Please design the outer shell of a robot's wheel hub. It turns with the wheel, holds the drive's ring gear, and carries the outer wheel bearing. The datum is the outer face of the wheel's hub, which is 88 mm across. That face has a spigot 71.96 mm across and 2 mm high, and five 4.5 mm holes on an 80 mm circle for long M4 screws.

The steel ring gear, 72.09 mm outside, lies from 2 to 34.2 mm. A fixed carrier, 56 mm across, follows to 40.2. The bearing is a 6804, 20 × 32 × 7, from 41 to 48 mm; its outer ring must be held tight. A pressed cap with a 28 mm spigot, 4 mm long, closes the end. Everything must stay within 85 mm of the datum.

Loads are 320 N radially at the bearing and 8 N m on the ring gear. The hub may reach 60 °C, and it gets splashed. Yearly need: 20, two per robot.

The ring gear and bearing must share one axis, or the gears bind once a turn. So both seats are bored in one holding on the lathe, from 6061, and the outside is powder coated.

The 72 mm bore takes the wheel's spigot and then the ring gear, which is 0.09 mm tight. Aluminium grows more than steel: from 20 to 60 °C the bore gains 72 × 12e-6 × 40 = 0.035 mm on the ring, so 0.055 mm of grip remains. The bore narrows to 62 mm at 34.2 mm, which stops the ring and clears the carrier by 3 mm all round.

The bearing seat is 31.99 mm, with a shoulder beyond it. A 28 mm bore there takes the cap.

That seat is 0.01 mm tight at 20 °C, but by 60 °C it gains 32 × 12e-6 × 40 = 0.015 mm on the steel ring. With the press fit alone, the outer ring would then be 0.005 mm loose and could creep round. So retaining compound bonds it into the seat, and the light press still centres it. Seat and ring are degreased first, and the film is kept thin, so that none gets into the balls.

The body is 88 mm across, like the wheel's hub. At 41 mm it steps down to a 72 mm nose, so the five screw heads sit on a flat face outside it. The holes run through the 8 mm wall and leave 1.75 mm on each side. The nose ends at 54 mm.

The model, in CadQuery:

```python
"""Gear housing. z runs outward along the axle, and the brief's datum lies at z = 111 (WHEEL_OUT)."""

import cadquery as cq

CLEAR = {2: 2.4, 2.5: 2.9, 3: 3.4, 4: 4.5, 5: 5.5}  # ISO 273 medium
BEARINGS = {"6202": (15, 35, 11), "6801": (12, 21, 5), "6804": (20, 32, 7), "688": (8, 16, 5), "686": (6, 13, 5), "626": (6, 19, 6)}
SEAT = 0.01  # under size; retaining compound holds the bearing's outer ring when the hub is hot
LEAD_IN = 0.5
WHEEL_MID = 103
SPOKES = 5
HUB_D = 88
HUB_NOSE_D = 72
HUB_STEP = 152
HUB_END = 165
HUB_BORE = 72
HUB_PCD = 80
WHEEL_HUB_W = 16
WHEEL_OUT = WHEEL_MID + WHEEL_HUB_W / 2
SHIM_T = 1  # DIN 988 shims, each picked from 0.5 to 1.5 for its own hub, and drawn at the middle size
ROTOR_END = 112
GEAR_W = 12.5
CARRIER_D = 56
CARRIER_T = 6
GEAR_FLOAT = 0.1
GEAR_GAP = SHIM_T + GEAR_FLOAT
CARRIER_Z = ROTOR_END + GEAR_W + GEAR_GAP
FIXED_Z = CARRIER_Z + CARRIER_T + GEAR_W + GEAR_GAP
NOSE_END = HUB_STEP + BEARINGS["6804"][2]


CAP_BORE = 28
NOSE_R = 5


def gear_housing_section():
    od = BEARINGS["6804"][1] - SEAT
    return (
        cq.Workplane("XZ")
        # wheel face and flange
        .moveTo(HUB_BORE / 2, WHEEL_OUT + LEAD_IN)
        .lineTo(HUB_BORE / 2 + LEAD_IN, WHEEL_OUT)
        .lineTo(HUB_D / 2 - LEAD_IN, WHEEL_OUT)
        .lineTo(HUB_D / 2, WHEEL_OUT + LEAD_IN)
        .lineTo(HUB_D / 2, HUB_STEP - LEAD_IN)
        .lineTo(HUB_D / 2 - LEAD_IN, HUB_STEP)
        # nose
        .lineTo(HUB_NOSE_D / 2, HUB_STEP)
        .lineTo(HUB_NOSE_D / 2, HUB_END - NOSE_R)
        .tangentArcPoint((HUB_NOSE_D / 2 - NOSE_R, HUB_END), relative=False)
        # cap bore
        .lineTo(CAP_BORE / 2 + LEAD_IN, HUB_END)
        .lineTo(CAP_BORE / 2, HUB_END - LEAD_IN)
        .lineTo(CAP_BORE / 2, NOSE_END)
        # bearing seat
        .lineTo(od / 2, NOSE_END)
        .lineTo(od / 2, HUB_STEP + LEAD_IN)
        .lineTo(od / 2 + LEAD_IN, HUB_STEP)
        # gear space
        .lineTo((CARRIER_D + 6) / 2, HUB_STEP)
        .lineTo((CARRIER_D + 6) / 2, FIXED_Z)
        .lineTo(HUB_BORE / 2, FIXED_Z)
        .close()
    )


screw_holes = (
    cq.Workplane("XY", origin=(0, 0, WHEEL_OUT))
    .polarArray(HUB_PCD / 2, 0, 360, SPOKES)
    .circle(CLEAR[4] / 2)
    .extrude(HUB_STEP - WHEEL_OUT)
)

housing = gear_housing_section().revolve(360, (0, 0, 0), (0, 1, 0)).cut(screw_holes)

result = housing
```
